The two trestles under a roller conveyor need a tie along the conveyor's length, so that cartons running against the end stop don't rock them.

- The tie runs level, 206 mm above the floor, midway between the legs.
- At each end it is welded to an upright plate 90 mm wide, 40 mm high and 4 mm thick, which is screwed to a trestle. The plates' facing sides are 1174 mm apart. Each has an 8 mm vent hole in its middle.
- The screws lie 34 mm to each side of the middle, and their heads must stay reachable.
- Pushing along the conveyor reaches 300 N. It acts on the trestles' tops, 540 mm above the floor.
- People will step on it: allow 1 kN at mid-length.
- The finished frame is powder coated.

One conveyor has one tie, and 120 conveyors are built a year.

Stepping loads this tie far more than pushing does. Taken as freely supported, it sees 1000 × 1174 / 4 = 294 N m.

Rectangular tube 40 mm wide and 30 mm high, with a 2 mm wall, has a section modulus of about 2340 mm³ in that direction. The stress is 125 MPa, just over half of S235's yield, and the welded ends lower it further. The 300 N push sways the trestles and so bends the tie at its ends. If the tie alone held them upright, each end would take 300 × 0.54 / 2 = 81 N m, which gives about 35 MPa.

The section also fits its end plates. It leaves 5 mm above and below for a weld all round, and at 40 mm wide it ends 14 mm short of each screw's centre.

The tube is sawn square to 1174 mm and has no holes. The plates' vents open into its bore, so hot gas can escape during coating.

The model, in FreeCAD:

```python
"""Long brace."""

import FreeCAD as App
import Part
from FreeCAD import Vector

LEG_XS = (1109, 2331)
CROSS_BRACE = (40, 60, 3)
LONG_BRACE = (40, 30, 2)
BRACE_TAB = (90, 36, 4)


def make_rounded_bar(w, h, radius, length):
    """Solid bar along z with rounded corners, centred on the z axis."""
    bar = Part.makeBox(w, h, length, Vector(-w / 2, -h / 2, 0))
    corners = [e for e in bar.Edges if abs(e.CenterOfMass.z - length / 2) < 1e-6]
    return bar.makeFillet(radius, corners)


def make_box_section(w, h, wall, length):
    """Rectangular tube along z."""
    outer = make_rounded_bar(w, h, 2 * wall, length)
    inner = make_rounded_bar(w - 2 * wall, h - 2 * wall, wall, length)
    return outer.cut(inner)


brace = make_box_section(*LONG_BRACE, LEG_XS[1] - LEG_XS[0] - CROSS_BRACE[0] - 2 * BRACE_TAB[2])

result = brace
Part.show(result)
```
